In a hand-worn motion reader, this link swivels on an upright sensor shaft behind one knuckle, carries a second sensor and hinges the finger's bending link; 80 are needed a year, for indoor use. Measured from the first sensor's face on its axis, the shaft is 6 mm thick and 9.5 mm long, a washer ends at 1.3 mm, a 1.5 mm cross pin sits at 3.4 mm, and the base's front face, 10 mm ahead and starting up to 4.5 mm below, must stop the swivel 25 degrees toward the thumb and 32 the other way. The second shaft, of equal size, lies crosswise 24.3 mm ahead and 2.6 mm up; its 12.3 × 9.8 × 6.1 mm sensor, which reaches 6.8 mm ahead of that shaft and 5.5 mm behind it, faces inward from 3.4 mm on the thumb side, and the bending link's 9.2 mm hub spans 2 mm that side to 2.25 mm the other, with a 4.2 mm high bar swinging 105 degrees up and 80 down against 8 mN m.

The link needs two square bores and four stops, but carries almost no load. I print it in PLA on its flat top, which boss, neck and fork share.

The boss is 9.6 mm across, which leaves 1.8 mm of wall round the reamed 6 mm bore. It starts at 1.35 mm, just clear of the washer, and ends flush with the shaft at 9.5 mm. A cross hole at 3.4 mm takes the pin.

The fork is 12.4 mm wide with a 4.6 mm slot, so each cheek is 3.9 mm thick. The thumb-side cheek has a pocket for the sensor with 0.2 mm of play all round. The far cheek is drilled 6.1 mm and steadies the shaft's end.

The slot's back wall stops the bar both ways, and a 45 degree roof over the hub's room prints without support. Two heels behind the fork are cut to lie flat on the base's front face at 25 and 32 degrees.

The part in FreeCAD (millimetres):

```python
"""Carrier."""

import FreeCAD as App
import Part
from FreeCAD import Vector
import math

POT_NOSE, POT_HEEL, POT_W, POT_T, POT_SHEET = 6.5, 5.5, 9.8, 5.8, 0.3
COLLAR_D, COLLAR_H = 7.2, 0.8
POCKET_PLAY = 0.2
HUB_BORE, LEAD_IN = 6, 0.3
CROSS_HOLE = 1.5
CROSS_Z = 3.4
WASHER_T = 0.5
THRUST_PLAY = 0.05
HUB_FOOT = COLLAR_H + WASHER_T + THRUST_PLAY
CHEEK_BORE = 6.1
BASE_FRONT = -10
BOSS_D, BOSS_ROUND, CARRIER_TOP = 9.6, 0.7, 9.5
NECK_W, NECK_H, NECK_END = 4, 5, -11
FORK_FRONT, FORK_REAR, FORK_W, FORK_H, FORK_GAP, FORK_BEVEL = -32.5, -16.5, 12.4, 15.5, 4.6, 1.5
BEND_AT, BEND_SENSOR_Y = Vector(-24.3, 0, 2.6), -3.4
HEEL_W, HEEL_H, HEEL_L = 2.7, 3, 4.5  # two heels meet the base's front face at the ends of the spread
EDGE = 0.9
BAR_T = 4.2
BAR_BLEND = 2
HUB_D = 9.2
RUN_PLAY = 0.3
SPREAD_RANGE = (-32, 25)
BEND_RANGE = (-80, 105)
BEND_SENSOR = Vector(BEND_AT.x, BEND_SENSOR_Y, BEND_AT.z)
Y_AXIS, Z_AXIS = Vector(0, 1, 0), Vector(0, 0, 1)


def polar(radius, angle):
    """A vector in the XZ plane, its angle counted from x towards z."""
    return Vector(radius * math.cos(math.radians(angle)), 0, radius * math.sin(math.radians(angle)))


def arc(centre, radius, start, end):
    """Arc in the XZ plane, turning from x towards z."""
    circle = Part.Circle(centre, Vector(0, -1, 0), radius)
    return Part.ArcOfCircle(circle, circle.parameter(start), circle.parameter(end)).toShape()


def fork_slot(limits):
    """Room in a fork for a bar and its hub; the slot's back wall stops the bar both ways."""
    first, last = 180 - limits[1], 180 - limits[0]
    room, reach = HUB_D / 2 + RUN_PLAY, 2 * FORK_H
    # the wall clears the blend between bar and hub
    offset = BAR_T / 2 + BAR_BLEND
    along = math.sqrt((room + BAR_BLEND) ** 2 - offset ** 2)
    upper = polar(offset, first - 90) + polar(along, first)
    lower = polar(offset, last + 90) + polar(along, last)
    upper_hub = upper * (room / (room + BAR_BLEND))
    upper_flank = upper - polar(BAR_BLEND, first - 90)
    lower_flank = lower - polar(BAR_BLEND, last + 90)
    # a 45 degree roof over the hub's room, for printing
    roof_start = polar(room, -45)
    depth = lower.dot(polar(1, -45)) - room
    roof_end = lower - polar(depth, -45) + polar(math.sqrt(BAR_BLEND ** 2 - depth ** 2), -135)

    rim = [polar(reach, first + (last - first) * k / 4) for k in (1, 2, 3)]
    flanks = Part.makePolygon([
        upper_flank,
        polar(BAR_T / 2, first - 90) + polar(reach, first),
        *rim,
        polar(BAR_T / 2, last + 90) + polar(reach, last),
        lower_flank,
    ])
    outline = Part.Wire([
        arc(Vector(0, 0, 0), room, roof_start, upper_hub),
        arc(upper, BAR_BLEND, upper_flank, upper_hub),
        *flanks.Edges,
        arc(lower, BAR_BLEND, roof_end, lower_flank),
        Part.LineSegment(roof_end, roof_start).toShape(),
    ])
    slot = Part.Face(outline).extrude(Vector(0, FORK_GAP, 0))
    return slot.translated(BEND_AT - Vector(0, FORK_GAP / 2, 0))


def hub_bore():
    """The hub's bore with its lead-in, and the cross hole through one wall."""
    foot = Vector(0, 0, HUB_FOOT)
    bore = Part.makeCylinder(HUB_BORE / 2, CARRIER_TOP - HUB_FOOT, foot)
    lead_in = Part.makeCone(HUB_BORE / 2 + LEAD_IN, HUB_BORE / 2, LEAD_IN, foot)
    cross = Part.makeCylinder(CROSS_HOLE / 2, HUB_BORE, Vector(0, 0, CROSS_Z), Y_AXIS)
    return bore.multiFuse([lead_in, cross])


# each heel is cut off where the base's front face lies at one end of the spread
heel_points = [(-HEEL_W, 0), (HEEL_L, 0), (HEEL_L, HEEL_H), (-HEEL_W, HEEL_H + HEEL_L + HEEL_W), (-HEEL_W, 0)]
heel_outline = Part.makePolygon(
    [Vector(FORK_REAR + x, -FORK_W / 2, CARRIER_TOP - FORK_H + z) for x, z in heel_points])
heels = Part.Face(heel_outline).extrude(Vector(0, FORK_W, 0))
heel_gap = FORK_W - 2 * HEEL_W
heels = heels.cut(Part.makeBox(-2 * FORK_FRONT, heel_gap, 2 * FORK_H, Vector(FORK_FRONT, -heel_gap / 2, -FORK_H)))
for end in SPREAD_RANGE:
    base = Part.makeBox(50, 100, 100, Vector(BASE_FRONT, -50, -50))
    heels = heels.cut(base.rotated(Vector(0, 0, 0), Z_AXIS, -end))

# boss, neck and fork share one flat top
neck_start = -math.sqrt((BOSS_D / 2) ** 2 - (NECK_W / 2) ** 2)
half = [(neck_start, NECK_W / 2), (NECK_END, NECK_W / 2), (FORK_REAR, FORK_W / 2), (FORK_FRONT, FORK_W / 2)]
points = [Vector(x, y, CARRIER_TOP) for x, y in half + [(x, -y) for x, y in half[::-1]]]
boss_arc = Part.Arc(points[-1], Vector(BOSS_D / 2, 0, CARRIER_TOP), points[0]).toShape()
plan = Part.Wire(Part.makePolygon(points).Edges + [boss_arc])
carrier = Part.Face(plan).extrude(Vector(0, 0, -FORK_H))

middle = CARRIER_TOP - FORK_H / 2
carrier = carrier.makeFillet(2, [
    e for e in carrier.Edges
    if abs(e.CenterOfMass.z - middle) < 0.01 and e.CenterOfMass.x > FORK_REAR - 1 and abs(e.CenterOfMass.y) > 1])
carrier = carrier.makeFillet(EDGE + 0.2, [
    e for e in carrier.Edges
    if abs(e.CenterOfMass.z - middle) < 0.01 and e.CenterOfMass.x < FORK_FRONT + 0.01 and abs(e.CenterOfMass.y) > 1])
carrier = carrier.makeFillet(EDGE, [e for e in carrier.Edges if e.CenterOfMass.z > CARRIER_TOP - 0.01])

side = FORK_BEVEL * math.sqrt(2)
bevel = Part.makeBox(side, FORK_W, side, Vector(-side / 2, -FORK_W / 2, -side / 2))
bevel.Placement = App.Placement(Vector(FORK_FRONT, 0, CARRIER_TOP), App.Rotation(Y_AXIS, 45))
carrier = carrier.cut(bevel)
carrier = carrier.cut(Part.makeBox(
    -2 * FORK_REAR, 2 * FORK_W, FORK_H, Vector(FORK_REAR, -FORK_W, CARRIER_TOP - NECK_H - FORK_H)))

boss = Part.makeCylinder(BOSS_D / 2, CARRIER_TOP - NECK_H - HUB_FOOT, Vector(0, 0, HUB_FOOT))
boss = boss.makeFillet(BOSS_ROUND, [e for e in boss.Edges if abs(e.CenterOfMass.z - HUB_FOOT) < 0.01])
carrier = carrier.fuse(boss).removeSplitter()
carrier = carrier.cut(hub_bore())
carrier = carrier.fuse(heels).removeSplitter()

# the fork's slot, the bend sensor's seat and the bearing of its shaft
carrier = carrier.cut(fork_slot(BEND_RANGE))
seat_l = POT_NOSE + POT_SHEET + POT_HEEL + 2 * POCKET_PLAY
seat_w = POT_W + 2 * POCKET_PLAY
carrier = carrier.cut(Part.makeBox(
    seat_l, POT_T, seat_w,
    BEND_SENSOR + Vector(-POT_NOSE - POT_SHEET - POCKET_PLAY, -POT_T, -seat_w / 2)))
carrier = carrier.cut(Part.makeCylinder(COLLAR_D / 2 + POCKET_PLAY, -BEND_SENSOR_Y, BEND_SENSOR, Y_AXIS))
carrier = carrier.cut(Part.makeCylinder(CHEEK_BORE / 2, FORK_W, BEND_SENSOR, Y_AXIS))

result = carrier
Part.show(result)
```
